We need a wall that closes one side of a drone's electronics bay and carries one fitting. The front wall takes a status lamp with an M16 thread. The rear wall takes a rubber grommet made for a 16 mm hole in a 2 mm panel. One part must serve both.

Measure from the middle of the wall's foot, on the floor's upper face. The fitting sits 20 mm to the right, seen from outside, and 25 mm up. The floor is 3 mm thick and has two slots, 16.4 × 2.4 mm, centred 48 mm either side. The roof is 50 mm above the floor, and a foam strip under it seals at 2 mm thick. Metal blocks stand at both ends, 143.2 mm apart at the wall's inner face and further apart outside.

Roof and floor are held by other parts, so the wall carries only its fitting. It gets rain, chemical mist and rinsing. 200 a year.

Nothing but a lamp or a grommet hangs on this wall, so a light sheet will do: phenolic laminate, cut flat. The grommet fixes the thickness at 2 mm, which also drops into the 2.4 mm floor slots with room for sealant.

The panel is 143 mm long, which just passes between the blocks at its inner face. The gap opens outward into a wedge that can be filled with sealant. It stands 48 mm high and so leaves the 2 mm that the squeezed foam needs under the roof.

Two tabs, 16 mm wide, reach 2.8 mm down, so they locate the wall without standing out under the 3 mm floor. A single 16.2 mm hole clears the lamp's M16 thread and suits the grommet, and the same piece goes front and rear.

The part in CadQuery (millimetres):

```python
"""Port wall. The origin lies on its inner face, 25 mm above the middle of its foot; y points up and z outward."""

import cadquery as cq

FLOOR_T = 3
HUB_H = 50
WALL_T = 2
WALL_L = 143
TAB_S = 48
TAB_L = 16
TAB_PLAY = 0.2
FOAM_GAP = 2
PORT_S = 20
PORT_D = 16
hole_s = PORT_S
hole_d = PORT_D + 0.2

result = (
    cq.Workplane("XY")
    .center(0, -FOAM_GAP / 2)
    .rect(WALL_L, HUB_H - FOAM_GAP)
    .extrude(WALL_T)
    .union(
        cq.Workplane("XY")
        .pushPoints([(-TAB_S, -HUB_H / 2), (TAB_S, -HUB_H / 2)])
        .rect(TAB_L, 2 * (FLOOR_T - TAB_PLAY))
        .extrude(WALL_T)
    )
)
if hole_d:
    result = result.cut(
        cq.Workplane("XY").center(hole_s, 0).circle(hole_d / 2).extrude(WALL_T)
    )
```
